- Round ornament on each side of a tin robot's head, in a colour that contrasts with the head.
- Head side: flat sheet, 0.25 mm thick and 20.8 mm high. The ear's centre is 10.7 mm above its lower edge.
- Two slots in the sheet, 2.8 × 0.6 mm, 6.6 mm above and below that centre.
- The inside of the head is still open when the ears are fitted.
- An arm posed upward sweeps past 8.2 mm outside the head's side.
- It meets nothing but fingertips, which should find no sharp edge.
- 100,000 a year; left and right should be the same piece.

With no load to carry, the ear is all about shape and price. I draw it from 0.25 mm DC01 in two draws, tin it and paint it before fitting, so the colour border is the joint itself.

A 13.4 mm rim, 2.7 mm high, puts its wall right over the two slots. A dome of 9.4 mm rises from it to 5 mm, which leaves 3.2 mm to a passing arm. The rim's outer edge is rounded to 1.3 mm, which helps the draw and suits the fingers.

Two tabs, 2 mm wide, are left when the rim is trimmed. They pass through the slots and are folded flat inside the head. The rest of the rim stops 0.1 mm short of the sheet, as room for small trimming errors. The tabs must be folded tight enough to pull it down onto the sheet: left with the gap, the ear would rock about the line through its two tabs. It is symmetrical, so one tool serves both sides.

CAD program (CadQuery, mm):

```python
"""Ear. The origin is its centre, on the outer face of the head's side; z points out from the head, y up."""

import math
import cadquery as cq

TIN = 0.25
SEAM = 0.1  # between a trimmed rim and what it stands on
EAR_D = 13.4
EAR_RIM_H = 2.7
EAR_DOME_D = 9.4
EAR_H = 5


def tab(y, reach, fold, width, t=TIN):
    """A tab that runs on from an edge and is folded over what it holds; y is the face inside the fold."""
    radius = 0.6 * t
    return (
        cq.Workplane("YZ")
        .moveTo(y, 0.4)
        .lineTo(y, radius - reach)
        .tangentArcPoint((y + radius, -reach), relative=False)
        .lineTo(y + fold, -reach)
        .lineTo(y + fold, -reach - t)
        .lineTo(y + radius, -reach - t)
        .tangentArcPoint((y - t, radius - reach), relative=False)
        .lineTo(y - t, 0.4)
        .close()
        .extrude(width / 2, both=True)
    )


def ear_form(inset, skirt=0):
    r, dome, rise = EAR_D / 2 - inset, EAR_DOME_D / 2, EAR_H - EAR_RIM_H
    ball = (dome**2 + rise**2) / (2 * rise)
    ball_z, rim = EAR_H - ball, EAR_RIM_H - inset
    edge = 1.3 - inset

    # centre of the hollow fillet between the rim and the dome
    z = EAR_RIM_H + 0.6
    x = math.sqrt((ball + 0.6) ** 2 - (z - ball_z) ** 2)
    k = (ball - inset) / (ball + 0.6)

    return (
        cq.Workplane("XZ")
        .moveTo(0, SEAM - skirt)
        .lineTo(r, SEAM - skirt)
        .lineTo(r, rim - edge)
        .tangentArcPoint((r - edge, rim), relative=False)
        .lineTo(x, rim)
        .tangentArcPoint((x * k, ball_z + (z - ball_z) * k), relative=False)
        .tangentArcPoint((0, EAR_H - inset), relative=False)
        .close()
        .revolve(360, (0, 0, 0), (0, 1, 0))
    )


ear_tab = tab(EAR_D / 2 - 0.04, TIN, 1.2, width=2)

result = (
    ear_form(0)
    .cut(ear_form(TIN, 1))
    .union(ear_tab)
    .union(ear_tab.mirror("XZ"))
)
```
